- Shield on the tip of a drone's nose. It carries two forward cameras and covers the joint between the nose's halves.
- Datum: centre line, ground; y sideways, z up.
- Nose: two plastic halves with a 1.5 mm gap at y 0. Either side of it the front face sweeps back by 14°. It leans back by 6° toward its foot, and rounds over above z 420.
- Cameras: 19 mm barrels with 23 mm flanges, at y ±18, z 392. They must look level and straight ahead.
- Screws: four of 4.2 mm, at y ±16, z 297 and 343, square to the nose's faces, into a backing behind both halves.
- Weather, stones, sun.
- 40 a year.

The inside must follow two swept faces and a rounded ridge, while the camera seats point straight ahead. A mould that opens fore and aft would form both, since only the screw holes lie askew to it, but 40 a year don't pay for one, so I print it in PA12.

It is a shell about 3 mm thick, some 82 mm wide and 273 mm high, from z 200 to 473. That covers the joint on the tip, the cameras and the screws. Over the ridge above the shield and under the nose below it, the joint's 1.5 mm gap runs on uncovered. There the shield misses its task, and outdoor tape must be stuck over the gap to keep the rain out. Its inside lies 0.05 mm off the front faces and a little more off the ridge, so it seats on the faces that the screws pull it against.

Each camera sits in a 24 mm boss that stands 7 mm out from the nose, with a level 19.5 mm bore. The boss gives the camera's flange a square face in spite of the sweep. The four 4.8 mm holes are square to the faces, so the screw heads sit flat and clamp both halves.

CAD program (CadQuery, mm):

```python
"""Bezel. The dark shield on the nose's tip, which carries the two cameras.

x runs aft from the front axle; y and z are measured from the centre line and the ground.
"""

import math
import cadquery as cq

TAPPING_CLEAR = 4.8
BOND = 0.05  # gap between the shield's inside and the nose's front faces
ROOF_Z = 1007
TIP_R = 14
CROWN = ((236, ROOF_Z), (-140, 772), (-468, 420))  # the nose's ridge, as (x, z)
TIP, TIP_SWEEP, NOSE_DRAFT = ((-468, 420), (-444, 195)), 14, 3.5
CANOPY_GAP = 0.4
BEZEL, BEZEL_T = ((440, 33), (395, 42), (222, 22)), 3  # the dark shield on the nose's tip: circles, as (z, radius)
CAMERA_Y = 18
CAMERA_Z = 392
CAMERA_D = 19
CAMERA_BOSS = 7
BEZEL_SCREWS = ((16, 297), (16, 343))


def bonnet(inset):
    """The nose's ridge above its front faces, drafted toward the side."""
    arc = cq.Edge.makeThreePointArc(*[cq.Vector(x, 0, z) for x, z in CROWN])
    draft = math.radians(NOSE_DRAFT)
    radius = arc.radius() - inset / math.cos(draft)
    return cq.Solid.makeCone(
        radius + 50 * math.tan(draft),
        radius - 500 * math.tan(draft),
        550,
        pnt=arc.arcCenter() - cq.Vector(0, 50, 0),
        dir=cq.Vector(0, 1, 0),
    )


def tip_facet(inset):
    """The plane of the nose's tip, facing out, moved in by the inset."""
    top, foot = (cq.Vector(x, 0, z) for x, z in TIP)
    sweep = math.radians(TIP_SWEEP)
    across = cq.Vector(math.sin(sweep), math.cos(sweep), 0)
    normal = across.cross(foot - top).normalized()
    return cq.Plane(top - normal * inset, foot - top, normal)


def tip_place(y, z):
    """A point on the nose's tip, and the way out there."""
    plane = tip_facet(0)
    origin, out = plane.origin, plane.zDir
    x = origin.x - (out.y * (y - origin.y) + out.z * (z - origin.z)) / out.x
    return cq.Vector(x, y, z), out


def tip_body(inset, relief=0):
    front = cq.Workplane(tip_facet(inset)).rect(1000, 1000).extrude(200)
    return (
        cq.Workplane("XY")
        .box(120, 60, 350, centered=False)
        .translate((-500, 0, 150))
        .intersect(cq.Workplane(obj=bonnet(inset - relief)))
        .cut(front)
        # the crease between the ridge and the tip
        .edges(cq.selectors.BoxSelector((-499, 1, 151), (-381, 59, 499)))
        .fillet(TIP_R - inset)
    )


(top, top_r), (wide, wide_r), (foot, foot_r) = BEZEL
half = [(foot_r - 3, foot - foot_r), (wide_r + 1, wide), (top_r - 5, top + top_r)]
outline = (
    cq.Workplane("YZ", origin=(-500, 0, 0))
    .polyline([*half, *[(-u, v) for u, v in half[::-1]]])
    .close()
    .extrude(110)
    .edges("|X and (<Y or >Y)")
    .fillet(150)
    .edges("|X and >Z")
    .fillet(22)
    .edges("|X and <Z")
    .fillet(15)
)

camera = tip_place(CAMERA_Y, CAMERA_Z)[0]
boss = (
    cq.Workplane("YZ", origin=camera - cq.Vector(CAMERA_BOSS, 0, 0))
    .circle((CAMERA_D + 5) / 2)
    .extrude(CAMERA_BOSS * 1.5)
)
camera_hole = cq.Workplane("YZ", origin=camera).circle((CAMERA_D + 0.5) / 2).extrude(8, both=True)

part = (
    tip_body(-BEZEL_T)
    .union(boss)
    .cut(tip_body(-BOND, CANOPY_GAP))
    .intersect(outline)
    .cut(camera_hole)
)
for screw in BEZEL_SCREWS:
    point, out = tip_place(*screw)
    plane = cq.Plane(point, tip_facet(0).xDir, out)
    part = part.cut(cq.Workplane(plane).circle(TAPPING_CLEAR / 2).extrude(8, both=True))

result = part.union(part.mirror("XZ"))
```
